- Keeps two folding blades on a drone's rotor hub, and comes off so that the owner can change them.
- Datum: rotor axis, z = 0 at the tops of three hub posts on which the plate rests.
- Posts: ø3.4 with pilot holes, on the axis and 7.5 to either side.
- Screws: 1.4 × 5, heads ø2.7 × 1.15. Their holes are open to z −4.8.
- Blade roots: ø7.8 round the outer posts, tops 0.1 below the plate and undersides 0.1 above the hub's bar. They must swing freely and never climb off.
- The hub's bar below is 23.4 × 8.4 with round ends.
- It spins at up to 7,900 rpm close to fingers, so nothing may stand proud. Light and balanced. 400,000 a year.

Fingers and balance set the outline: a smooth bar with round ends, 23.4 × 8.4 mm, the same at both ends and no wider than the hub below. It covers the blade roots, so they can't lift off their posts. It is moulded in ABS.

The plate is 2.6 mm thick because the screw heads have to disappear. Each sits in a well that leaves 1.1 mm of plastic under it; the 1.15 mm head then ends about 0.35 mm below the top. From that seat a 5 mm screw reaches 3.9 mm into its post. The top edge is rounded by 0.7 mm.

The underside is flat and rests on the posts, so tightening the screws can't pinch the blades. Between the wells two pockets 1.6 mm deep are cored from below. They keep the thick parts from sinking and save weight at the rotor. Wells and pockets all lie along the pull, so the mould has two plain halves.

The part in build123d (millimetres):

```python
"""Clamp plate. Its underside, z = 0 in the brief, is at z = 39.4 here."""

import math
from build123d import *

ARC = "arc"  # marks the middle point of an arc in an outline
WALL, DRAFT = 1.0, 1
POD_CLEAR = 1.7
POD_WELL = 3.1
BLADE_PIVOT = 7.5
HUB_W = 8.4
PLATE_Z = 39.4
HUB_TOP = 42


def tan(degrees):
    return math.tan(math.radians(degrees))


def polar(r, degrees, about=(0, 0)):
    return about[0] + r * math.cos(math.radians(degrees)), about[1] + r * math.sin(math.radians(degrees))


def beside(pivot, degrees, along, across):
    """The point so far along a line from the pivot, and so far to its left."""
    return polar(across, degrees + 90, polar(along, degrees, pivot))


def stadium(x0, x1, r):
    return [(x0, -r), (x1, -r), (x1 + r, 0, ARC), (x1, r), (x0, r), (x0 - r, 0, ARC)]


def outline(points, z=0.0, inset=0.0):
    """A closed wire of lines and arcs through anticlockwise points, moved in by inset."""
    count = len(points)
    corners = [k for k in range(count) if len(points[k]) == 2]
    runs = [(a, *((a + 1) % count,) * ((a + 1) % count != b), b) for a, b in zip(corners, corners[1:] + corners[:1])]
    edge = lambda ends: Edge.make_line(*ends) if len(ends) == 2 else Edge.make_three_point_arc(*ends)
    spots, normals = [Vector(*p[:2], z) for p in points], [[] for _ in points]
    for run in runs:
        line = edge([spots[k] for k in run])
        for k, t in zip(run, (0, 1) if len(run) == 2 else (0, 0.5, 1)):
            normals[k].append(Vector(0, 0, 1).cross(line.tangent_at(t)))
    spots = [p + (n[0] + n[-1]) * (inset / (1 + n[0].dot(n[-1]))) for p, n in zip(spots, normals)]
    return Wire([edge([spots[k] for k in run]) for run in runs])


def drafted(points, z0, z1, draft=DRAFT, inset=0.0, at=None):
    """An outline drawn from z0 to z1, narrowing toward z1; it has its size at z0, or at the height at."""
    lean = lambda z: inset + (z - (z0 if at is None else at)) * math.copysign(1, z1 - z0) * tan(draft)
    return Solid.make_loft([outline(points, z, lean(z)) for z in (z0, z1)], ruled=True)


def peg(at, z0, z1, d, draft=0.6):
    """A boss or a core pin that grows from z0 and is d across at its free end z1."""
    plane, high = Plane((*at, z0), x_dir=(1, 0, 0), z_dir=(0, 0, z1 - z0)), abs(z1 - z0)
    return Solid.make_cone(d / 2 + high * tan(draft), d / 2, high, plane) if draft else Solid.make_cylinder(d / 2, high, plane)


def rib(a, b, z0, z1, thick=0.9):
    """A rib from a to b that grows from z0 and is so thick at its free edge z1."""
    way = math.degrees(math.atan2(b[1] - a[1], b[0] - a[0]))
    return drafted([beside(p, way, 0, t * thick / 2) for p, t in ((a, -1), (b, -1), (b, 1), (a, 1))], z0, z1, 0.6, at=z1)


def mirrored(*shapes):
    return [twin for shape in shapes for twin in (shape, shape.mirror(Plane.YZ))]


HUB_SCREWS = [(x, 0) for x in (-BLADE_PIVOT, 0, BLADE_PIVOT)]
PLATE_SEAT = PLATE_Z + 1.1

with BuildPart() as plate:
    add(drafted(stadium(-BLADE_PIVOT, BLADE_PIVOT, HUB_W / 2), PLATE_Z, HUB_TOP))
    fillet(plate.edges().group_by(Axis.Z)[-1], 0.7)
    add([peg(at, HUB_TOP + 1, PLATE_SEAT, POD_WELL + 0.2, 0) for at in HUB_SCREWS], mode=Mode.SUBTRACT)
    add([peg(at, HUB_TOP, PLATE_Z, POD_CLEAR, 0) for at in HUB_SCREWS], mode=Mode.SUBTRACT)
    add(mirrored(rib((BLADE_PIVOT / 2, -3.1), (BLADE_PIVOT / 2, 3.1), PLATE_Z, HUB_TOP - WALL, 2.2)), mode=Mode.SUBTRACT)  # cored

result = plate.part
```
